Two small wedge stands on the operator's desk hold recipe cards at a slope, beside a scale. Each consists of two flat side plates and your part, which makes the front and the sloping top.

The side plates are aluminium, 2 mm thick, and stand 136 mm apart inside. In side view, from the stand's back lower corner, the outer surface runs through these points: 300 mm forward at desk level; 300 forward and 48 up; 52 forward and 115 up; 10 forward and 185 up. Your surface should end flush with the plates' edges.

Someone may lean a hand on it, say 50 N. Cards and wet gloves slide over it, so there should be no gaps or screw heads on top. Forty a year.

One folded strip gives the upright front, the long slope and the steeper card rest without a joint on the surface. It is 136 mm wide, so it drops between the side plates and is welded along their edges.

There are two bends, in opposite directions: about 75° from the front onto the slope, and about 44° up to the rest. The slope rises at 15° and is 257 mm long. The strip lies inside the given outline, so its outer face ends flush with the plates along its three flat runs. The inner bend radius equals the thickness, 2 mm. The front bend is thus rounded to 4 mm outside, and a sharp corner on the plates would stand 1 mm proud of it, where gloves slide. The plates' designer is therefore asked to round that corner of each plate, 300 mm forward and 48 up, to a radius of 4 mm, so that the strip ends flush there too.

Aluminium 5052-H32 folds without cracking and welds to the aluminium sides. A 50 N hand at mid-width, spread over a 100 mm strip, bends it to 50 x 136 / 4 / 66.7 = 25 MPa, far below yield. The back and underside stay open, as nobody touches them. Laser cutting and two folds need no special tools, and the welded stand is powder coated.

CAD program (build123d, mm):

```python
"""Desk ramp, drawn lying on its side: x is forward and y is up from the stand's back lower corner; z runs across the stand from the outer face of one side plate."""

import math
from build123d import *

WEDGE_W = 140
WEDGE = [(300, 0), (300, 48), (52, 115), (10, 185)]


def band(wheels, offset, closed):
    """The edges of a line that wraps wheels (x, y, radius; negative to pass on the other side), `offset` further out."""
    runs = []
    for (x0, y0, r0), (x1, y1, r1) in zip(wheels, wheels[1:] + wheels[:closed]):
        step = Vector(x1 - x0, y1 - y0)
        way = step.normalized().rotate(Axis.Z, -math.degrees(math.asin((r1 - r0) / step.length)))
        out = Vector(way.Y, -way.X)
        runs.append((Vector(x0, y0) + out * (r0 + offset), Vector(x1, y1) + out * (r1 + offset), way))
    arcs = [Edge.make_tangent_arc(a[1], a[2], b[0]) for a, b in zip(runs, runs[1:] + runs[:closed])]
    return [Edge.make_line(a, b) for a, b, _ in runs] + arcs, runs[0][0], runs[-1][1]


def fold(corners, t, width, on=Plane.XZ, start=0, radius=None):
    """Folded sheet: one face runs through the corners, the metal lies to its left, and it is `width` wide from `start` along the plane's normal."""
    points, wheels = [Vector(c) for c in corners], []
    for a, b, c in zip(points, points[1:], points[2:]):
        u, v = (b - a).normalized(), (c - b).normalized()
        r = (radius or t) + t if u.cross(v).Z > 0 else -(radius or t)
        centre = b + (Vector(-u.Y, u.X) + Vector(-v.Y, v.X)) * (r / (1 + u.dot(v)))
        wheels.append((centre.X, centre.Y, r))
    wheels = [(*corners[0], 0), *wheels, (*corners[-1], 0)]
    (near, a0, a1), (far, b0, b1) = band(wheels, 0, False), band(wheels, -t, False)
    section = Face(Wire(near + far + [Edge.make_line(a0, b0), Edge.make_line(a1, b1)]))
    extrude(on.offset(start) * section, width, dir=on.z_dir)


with BuildPart() as part:
    fold(WEDGE, 2, WEDGE_W - 4, Plane.XY, 2)

result = part.part
```
